Needed: the moving rear part of a small drone's tailplane, 10,000 a year. Datum: hinge line, y aft, z up, x to the left of the middle; mm.

- It moves ±20° in an opening at x ±131. The fixed tail's face stands at y −0.5 and leans 12° forward.
- It continues the tail's section: surfaces 6.4 above and 0.6 below the hinge line at y 0 in the middle, 6.1 and 0.3 at the ends. The trailing edge lies at y 35, centred at z 2.9.
- Hinge film: 4 on this side, bonded underneath, its edge turned up by 2.5.
- Horn at x −13, on top: base and retainer each 6 x 12, from y 6.5 to 18.5; stem 3 x 6, from y 9.5.
- Hinge moment at 20 m/s: 0.023 N m.
- It must be light and survive parcel handling.

The hinge moment is tiny, so weight and toughness decide: solid EPP foam, steam-moulded in one piece. The surface is 259 long. Each end has 1.7 free underneath and 2.1 on top, as its face and the opening's lean apart by 2° of draft each.

Its front face starts 0.5 behind the hinge and leans back 12°. With the tail's own 12° the V opens by 24°, enough for 20° up. The trailing edge is 3 thick, the least that the beads fill in so thin a section.

Underneath, a flat and a 1 mm groove take the hinge film. The film's upturned edge makes the cement work in shear.

At the horn, flats above and below leave 4.6 of foam between base and retainer. A 3.2 x 6.2 slot joins them for the stem, so that the rod's force is clamped through the foam and isn't left to one glued skin.

The part in build123d (millimetres):

```python
"""Elevator, drawn in the tail's frame: the hinge line lies at y 83, z -2.9."""

import math
from functools import cache
from build123d import *

FOAM_DRAFT = 2
GATE_RELIEF = 0.8
GLUE = 0.1  # bond line
TRAILING_EDGE, TAIL_EDGE = 2.4, 3  # of the wing and of the thinner tail: the least that beads fill
TAIL_LEAD, TAIL_TRAIL = 20, 118
TAIL_HALF_SPAN, TAIL_SWEEP, TAIL_RAKE = 160, 6.5, -3
TAIL_THICK = 0.045
TAIL_TIP = ((9, 0, 0, 1), (6, 0.5, 0, 0.96), (3.5, 2, 0, 0.86), (1.5, 4, 0.5, 0.7), (0.4, 7, 1, 0.54), (0, 10, 2, 0.4))
ELEVATOR_HALF, ELEVATOR_Y, ELEVATOR_SEAT, ELEVATOR_TOP_SEAT = 131, 83, -2.9, 2.3
HINGE_GAP = 1
HINGE_BEVEL = 12
END_GAP = 1.5
FILM, FILM_WIDE = 0.05, 8
FILM_LEG = 2.5
FILM_GROOVE = 1
HORN_ROOT = 3
HORN_BASE = (6.5, 18.5)
HORN_WIDE = 6
HORN_STEM = (9.5, 15.5)
ARM = 13
ELEVATOR_HINGE = Location((0, ELEVATOR_Y, ELEVATOR_SEAT))  # in the tail


def tan(degrees):
    return math.tan(math.radians(degrees))


def polygon(points, plane=Plane.XY, radius=0):
    """A sketch through corner points, with rounded corners if a radius is given."""
    with BuildSketch(plane) as sketch:
        Polygon(*points, align=None)
        if radius:
            fillet(sketch.vertices(), radius)
    return sketch.sketch


def rectangle(u0, u1, v0, v1, plane=Plane.XY, radius=0):
    return polygon([(u0, v0), (u1, v0), (u1, v1), (u0, v1)], plane, radius)


def at_z(z):
    return Plane.XY.offset(z)


def aerofoil(plane, lead, trail, above, below, edge=TRAILING_EDGE, grow=0):
    """A section with the NACA four-digit thickness form and a blunt trailing edge, moved outward by grow; a shrunk one has its nose and tail cut off."""
    chord = trail - lead

    def point(u, high):
        s = u * u
        form = 2.969 * u - 1.26 * s - 3.516 * s**2 + 2.843 * s**3 - 1.036 * s**4
        return Vector(lead + chord * s, high * form + math.copysign(edge / 2, high) * s**3)

    sides, stations = [], (0, 0.06, 0.14, 0.25, 0.4, 0.55, 0.7, 0.85, 1) if grow >= 0 else (0.25, 0.4, 0.55, 0.7, 0.88)
    for high in (above, -below):
        ways = [(point(u + 1e-4, high) - point(u - 1e-4, high)) / 2e-4 for u in stations]
        outward = [Vector(-w.Y, w.X).normalized() * math.copysign(1, high) for w in ways]
        points = [point(u, high) + n * grow for u, n in zip(stations, outward)]
        sides.append(Edge.make_spline(points, [ways[0] * (1 + max(grow, 0) / 3), ways[-1]], parameters=list(stations), scale=False))
    return plane * Wire([*sides, *(Edge.make_line(sides[0] @ end, sides[1] @ end) for end in ((1,) if grow >= 0 else (0, 1)))])


def tail_section(x, grow=0, nose=0, tail=0, full=1, rake=0):
    lead = TAIL_LEAD + abs(x) * tan(TAIL_SWEEP)
    chord, rake = TAIL_TRAIL - lead, rake if x > 0 else -rake
    plane = Plane((x, lead, 0), x_dir=(-tan(rake), 1, 0), z_dir=(1, tan(rake), 0))
    high = TAIL_THICK * chord * full
    return aerofoil(plane, nose, chord - tail, high, high, TAIL_EDGE * full**0.25, grow)


@cache
def tail_skin():
    tips = [[tail_section(side * (TAIL_HALF_SPAN - inward), 0, nose, tail, full, TAIL_RAKE) for inward, nose, tail, full in TAIL_TIP] for side in (-1, 1)]
    return Solid.make_loft([tips[0][0], tail_section(0), tips[1][0]], ruled=True).fuse(*(Solid.make_loft(tip) for tip in tips))


def surface_space(hinge, x0, x1, way):
    """Behind a hinge line from x0 to x1: the cut-out in the fixed part (way -1), or the moving surface (way 1)."""
    edge, end = way * HINGE_GAP / 2, (END_GAP if way > 0 else 0)
    with BuildPart() as space:
        extrude(polygon([(edge, -5), (edge, 0.5), (edge + way * 15 * tan(HINGE_BEVEL), 15.5), (70, 15.5), (70, -5)], Plane(hinge * Plane.YZ.location)), 180, both=True)
        extrude(rectangle(x0 + end, x1 - end, 40, 200, at_z(-6)), 22, taper=way * FOAM_DRAFT, mode=Mode.INTERSECT)
    return space.part


def hinge_groove(hinge, half, way):
    """For the hinge film's edge, in the fixed part (way -1) or the moving surface (way 1)."""
    near = FILM_WIDE / 2 - FILM
    with BuildPart() as groove:
        extrude(rectangle(2.5 - half, half - 2.5, way * near, way * (near + FILM_GROOVE), Plane(hinge).offset(FILM_LEG + 0.2)), -FILM_LEG - 3, taper=-0.6)
    return groove.part


def horn_seat(x, frame, up):
    """A flat for a horn's base or its retainer."""
    return rectangle(x - HORN_WIDE / 2 - 0.3, x + HORN_WIDE / 2 + 0.3, HORN_BASE[0] - 0.3, HORN_BASE[1] + GATE_RELIEF, Plane(frame).offset(up))


def horn_slot(x, frame):
    return rectangle(x - HORN_ROOT / 2 - GLUE, x + HORN_ROOT / 2 + GLUE, HORN_STEM[0] - GLUE, HORN_STEM[1] + GLUE, Plane(frame).offset(-0.5))


ELEVATOR_HORN_X = -ARM

with BuildPart() as elevator:
    add(tail_skin())
    add(surface_space(ELEVATOR_HINGE, -ELEVATOR_HALF, ELEVATOR_HALF, 1), mode=Mode.INTERSECT)
    extrude(rectangle(-ELEVATOR_HALF, ELEVATOR_HALF, 0, FILM_WIDE / 2 + FILM_GROOVE / 2, Plane(ELEVATOR_HINGE)), -3, mode=Mode.SUBTRACT)
    add(hinge_groove(ELEVATOR_HINGE, ELEVATOR_HALF, 1), mode=Mode.SUBTRACT)
    extrude(horn_seat(ELEVATOR_HORN_X, ELEVATOR_HINGE, ELEVATOR_TOP_SEAT - ELEVATOR_SEAT), 3, mode=Mode.SUBTRACT)
    extrude(horn_seat(ELEVATOR_HORN_X, ELEVATOR_HINGE, -ELEVATOR_TOP_SEAT - ELEVATOR_SEAT), -3, mode=Mode.SUBTRACT)
    extrude(horn_slot(ELEVATOR_HORN_X, ELEVATOR_HINGE), 8, taper=-0.6, mode=Mode.SUBTRACT)

result = elevator.part
```
